Each stator tooth of a servo motor carries one coil. This part caps the tooth at either end of the core, keeps wire off iron and, at one end, holds the coil's two terminals. 480,000 a year.

Datum: end face of the core; x is radial from the motor's axis.

- Tooth 5.6 mm wide, from x 20 to x 32; core bore at x 18.5, which must stay free.
- Twelve teeth, 30° apart. Inside x 20 their tips widen and leave slot mouths of 3 mm, which must stay free for the winding needle.
- Locating hole 1.6 mm at x 33.5.
- Slot films stand 1.8 mm out of the core on both sides of the tooth.
- Coil of 0.63 mm wire, 1.4 mm deep at the tip, 3.6 mm from x 28.5 to the root.
- Two square pins, 0.7 x 6 mm, at x 33.2, y ±1.8, pressed in.
- A circuit board rests 6.2 mm above the core.
- At the end without terminals, four pairs of ribs in the motor's frame, from x 33.6 outward, take four of these parts between them and set the core's angle. The ribs are 7.7 mm apart at their tips, 0.5 mm from the core, and thicken from there by 2° on each side.
- Winding tension, then 102 °C in service; insulation class B, flame-retardant.

The same moulding serves both ends of the core, so one tool makes all 480,000. Glass-filled, flame-retardant PBT stays stiff under the wire and suits the heat.

A bridge as wide as the tooth lifts the wire 2.3 mm, clear of the films' 1.8 mm edges. Two walls keep the coil in place. At the tip 3.9 mm is enough, since bridge and coil come to 3.7. At the root they come to 5.9, so that wall is 6.2 mm high, and the board rests on it. Both are 1.05 mm thick, and the inner one stays 0.45 mm back from the bore. It is 6.9 mm wide on a tooth tip that measures 7.05 mm at the wall's inner face, so the slot mouths stay free. The outer one is 15.8 mm wide, which leaves 1.3 mm to the next tooth's wall.

Behind the root a post 7 mm wide holds the pins 2.4 mm deep. Their seats are round, 0.9 mm, and the square pins' corners, 0.99 mm across, bite into them. Gaps in the wall let the wire's ends out to the pins. A tapered peg locates the part in the core. At the end without terminals, four of the posts stand between the frame's ribs, with 0.35 mm to spare on each side at the ribs' tips and 0.26 mm at the posts' ends.

The part in build123d (millimetres):

```python
"""Tooth insulator. Caps one end of a tooth, and backs the ends of two liners. x is radial from the motor's axis; z = 0 lies on the end of the stack."""

import math
from build123d import *

TOOTH_W = 5.6
TIP_X = 20
YOKE_X = 32
BRIDGE_H, WALL_T, PEG_X, PEG_HOLE, PEG_L = 2.3, 1.05, 33.5, 1.6, 2
INNER_WALL_W, INNER_WALL_H, OUTER_WALL_W, OUTER_WALL_H = 6.9, 3.9, 15.8, 6.2
POST_X, POST_W, POST_H = 34.5, 7, 4.4
PIN_X = 33.2
PIN_Y = 1.8
PIN_W = 0.7
PIN_SINK = 2.4
PIN_D, PIN_SEAT_D = PIN_W * math.sqrt(2), 0.9  # the square pin's corners cut into its round seat
WIRE_D = 0.63
ON_FLOOR = (Align.CENTER, Align.CENTER, Align.MIN)
HANGING = (Align.CENTER, Align.CENTER, Align.MAX)


def rounded(corners):
    """A face through corners (x, y, radius)."""
    with BuildSketch() as sketch:
        Polygon(*[c[:2] for c in corners], align=None)
        for x, y, radius in corners:
            if radius:
                fillet(sketch.vertices().sort_by_distance((x, y, 0))[0], radius)
    face = sketch.face()
    return face if face.normal_at().Z > 0 else -face


PIN_PLACES = [(PIN_X, side * PIN_Y) for side in (1, -1)]
INSULATOR_WALLS = [(TIP_X - WALL_T, TIP_X, INNER_WALL_W, INNER_WALL_H), (YOKE_X, YOKE_X + WALL_T, OUTER_WALL_W, OUTER_WALL_H), (YOKE_X + 0.5, POST_X, POST_W, POST_H)]

half = TOOTH_W / 2
with BuildPart() as insulator:
    bridge = rounded([(-half, 0, 0), (half, 0, 0), (half, BRIDGE_H, 0.4), (-half, BRIDGE_H, 0.4)])
    extrude(Plane.YZ.offset(TIP_X - 0.5) * bridge, YOKE_X - TIP_X + 1)
    for start, end, wide, high in INSULATOR_WALLS:
        with BuildSketch():
            with Locations(((start + end) / 2, 0)):
                Rectangle(end - start, wide)
        extrude(amount=high, taper=0.6)
    with Locations((PEG_X, 0, 0)):
        Cone(PEG_HOLE / 2 - 0.15, PEG_HOLE / 2 - 0.05, PEG_L, align=HANGING)
    with Locations(*[(x, y, POST_H) for x, y in PIN_PLACES]):
        Cylinder(PIN_SEAT_D / 2, PIN_SINK, align=HANGING, mode=Mode.SUBTRACT)
        Box(3 * WALL_T, PIN_D + 2 * WIRE_D + 0.15, OUTER_WALL_H, align=ON_FLOOR, mode=Mode.SUBTRACT)  # gaps for the coil's two ends

result = insulator.part
```
